- Purpose: backs four cranked wire contacts (IDCs) of a jack, so that they don't fold when wires are driven into them.
- Datum: the circuit board's back face (y 0, running backward); z up from the jack's underside; x from its centre (mm).
- IDCs: x ±1.4 and ±4.2, each 2.2 wide and 0.4 thick. They leave the board centred at z 6.8, then step down at 75° to z 4.1, between y 0.9 and 3.8, with inside radii of 1.2.
- Push: 37 N on each IDC, toward the board.
- Other pins' tips stand 0.7 out of the board, within x ±4.03 and z 2.2 to 5.3. They must not be touched.
- Rear housing: leaves a room 11.4 wide, from z 1.2 up and back to y 4.5.
- It is laid in place before the IDCs are pressed in. Electrically insulating, V-0.
- 5,000,000 a year.

Four IDCs together push with 4 x 37 = 148 N, and the push has to reach the board past a field of pin tips.

One bar, 11.2 mm wide and 3.2 long, serves all four. Its upper rear side is a cradle that follows the cranks' curve, so each strip lies against it along the step.

The front rests flat on the board. A single pocket, 8.54 x 3.3 mm and 0.8 deep, clears all the tips by 0.1 mm or more. About 31 mm² of face remains, which carries 148 / 31 = 4.8 MPa.

PBT with 30% glass, V0, is stiff and creeps little under that pressure. The bar is injection moulded with 0.5 degrees of draft. The cradle is open to the rear, so the mould needs no slides.

The model, in CadQuery:

```python
"""IDC support."""

from math import cos, radians, sin, tan
import cadquery as cq

WIDTH = 15.8
PLAY = 0.1
DRAFT = 0.5
FAR = 20.0  # clear of every piece
PITCH = 1.02
LANES = [(4.5 - pin) * PITCH for pin in range(1, 9)]
BOARD_T = 1.6
STRIP_T, BEND_RATIO = 0.4, 3  # of contacts and IDCs; the inside radius of their offsets, in thicknesses
PIN_L = 2.3
PIN_OUT = PIN_L - BOARD_T
TAB_W = 1.4
AXIS_Z = 8.2
ROW = 4.1
CRANK_Y = 0.9
LOWER_CRANK = (-2.7, 75)
LOWER_Z = AXIS_Z - ROW - LOWER_CRANK[0]
SUPPORT_W, SUPPORT_L, SUPPORT_Z, TIP_ROOM_Z = 11.2, 3.2, 1.3, (2.1, 5.4)


def block(width, y, z, taper=0):
    """A rectangle at y[0], extruded to y[1]. width is centred."""
    return (
        cq.Workplane("ZX", origin=(0, y[0], sum(z) / 2))
        .rect(z[1] - z[0], width)
        .extrude(y[1] - y[0], taper=taper)
    )


def above_underside(y, z, rise, angle):
    """All that lies above the underside of a strip with a downward offset at y."""
    a = radians(angle)
    inside = BEND_RATIO * STRIP_T
    outside = inside + STRIP_T
    bottom = z - STRIP_T / 2
    end_y = y + (inside + outside) * tan(a / 2) + abs(rise) / tan(a)
    end_z = bottom + rise
    return (
        cq.Workplane("YZ")
        .moveTo(-FAR, bottom)
        .lineTo(y, bottom)
        .tangentArcPoint((y + inside * sin(a), bottom - inside * (1 - cos(a))), relative=False)
        .lineTo(end_y - outside * sin(a), end_z + outside * (1 - cos(a)))
        .tangentArcPoint((end_y, end_z), relative=False)
        .lineTo(FAR, end_z)
        .lineTo(FAR, FAR)
        .lineTo(-FAR, FAR)
        .close()
        .extrude(WIDTH, both=True)
    )


# a cradle under the lower IDCs' cranks takes the push of the wires
support = block(SUPPORT_W, (0, SUPPORT_L), (SUPPORT_Z, LOWER_Z), DRAFT)
support = support.cut(above_underside(CRANK_Y, LOWER_Z, *LOWER_CRANK))
# room for the tips of the contacts' pins
support = support.cut(block(2 * LANES[0] + TAB_W, (0, PIN_OUT + PLAY), TIP_ROOM_Z))

result = support
```
